A plastic knob sets the vacuum of a pump by turning a steel spindle. This part is the core between the two. z = 0 is where it seats on the spindle, and z runs outward.

- Spindle: knurled stem, 5.96 mm in diameter, from z = 0 to 14.
- Knob: moulded round this part from z = 1 upward. It ends at z = 18.5 and must close over the end with 2.5 mm of plastic.
- Regulator body: flat brass face with an 8 mm hole round the spindle. After four turns inward this part meets that face and ends the travel; the plastic must not touch it.
- Torque by hand: up to 1 N·m, both ways. The knob is also pulled and pushed.
- Indoors, in warm dry air.
- 4,000 a year, one per pump.

Torque has to pass from soft plastic to a thin steel stem, and the same piece must serve as a hard stop. Hexagon brass bar, 12 mm across flats, does this with little work: it is drilled, grooved and parted on a lathe, and the bar's own flats carry the torque. Over the 12 mm of flats held in the plastic, 1 N·m presses with 1,000 ÷ (6 × 12 × 3.46² / 2), about 2.3 MPa.

Flats do not resist a pull. A groove 3 mm wide, turned down to 10 mm diameter, fills with plastic and locks the knob lengthwise.

The 5.9 mm bore is 0.06 mm under the stem, for a press fit on the knurl. The length of 16 mm covers the whole knurl and leaves 2.5 mm for the knob's end wall.

The lowest millimetre stays bare of plastic, so brass meets brass at the end of the travel.

CAD program (build123d, mm):

```python
"""Knob insert."""

from build123d import *

CUT = Mode.SUBTRACT
WALL = 2.5
KNOB_H = 18.5
INSERT_HEX, INSERT_L, INSERT_BORE, INSERT_NECK, INSERT_GROOVE, INSERT_FOOT = 12, KNOB_H - WALL, 5.9, 10, 3, 6


def turned(*profile):
    """A solid of revolution about z, from (radius, z) corners."""
    with BuildPart() as solid:
        with BuildSketch(Plane.XZ):
            Polygon(*profile, align=None)
        revolve(axis=Axis.Z)
    return solid.part


def ring(bore, outside, height):
    return turned((bore / 2, 0), (outside / 2, 0), (outside / 2, height), (bore / 2, height))


with BuildPart() as insert:  # pressed on the spindle's knurl; its foot is the inward stop
    with BuildSketch():
        RegularPolygon(INSERT_HEX / 2, 6, major_radius=False)
        Circle(INSERT_BORE / 2, mode=CUT)
    extrude(amount=INSERT_L)
    with Locations((0, 0, INSERT_FOOT)):
        add(ring(INSERT_NECK, 2 * INSERT_HEX, INSERT_GROOVE), mode=CUT)

result = insert.part
```
